Each sorting cell needs a plate for its maker's and supply data, fixed outside on the lower side panel. The panel is 1.5 mm painted steel. It has four M3 threads at the corners of a rectangle 78 mm wide and 58 mm high, which begin 0.6 mm below its outer face, so that nothing stands proud of it; take the middle of that rectangle as datum.

The screws have button heads of 5.7 mm. The plate carries no load, but it lives in a forge hall with scale dust and gets wiped down, and people brush past it. It must lie flat and have no sharp corners. Twenty a year.

Nothing loads this plate, so it only has to stay flat, resist rust and take a finish. I use 1 mm 5052 aluminium sheet, laser cut and painted. At twenty a year a stamping tool would never pay.

The outline is 90 x 70 mm, which puts every screw 6 mm from the two nearest edges. The 3.4 mm holes then keep 4.3 mm of metal outside them, and the 5.7 mm heads lie wholly on the plate. Between the left and right heads a field 72 mm wide stays free for the data.

The holes give the M3 screws 0.2 mm all round, enough for the scatter of the panel's threads. The corners are rounded to 2 mm so that they do not catch a sleeve or a cloth.

CAD program (build123d, mm):

```python
"""Name plate."""

from build123d import *

BOTH = (1, -1)
CLEAR = {3: 3.4, 4: 4.5, 5: 5.5, 6: 6.6, 8: 9, 10: 11}
PLATE = (90, 70)
PLATE_T = 1
PLATE_SCREW = (39, 29)


def grid(x, y, z=0, about=(0, 0)):
    """The four corners of a rectangular pattern."""
    return [(about[0] + i * x, about[1] + j * y, z) for i in BOTH for j in BOTH]


with BuildPart() as plate:
    with BuildSketch():
        RectangleRounded(*PLATE, 2)
        with Locations(*grid(*PLATE_SCREW)):
            Circle(CLEAR[3] / 2, mode=Mode.SUBTRACT)
    extrude(amount=PLATE_T)

result = plate.part
```
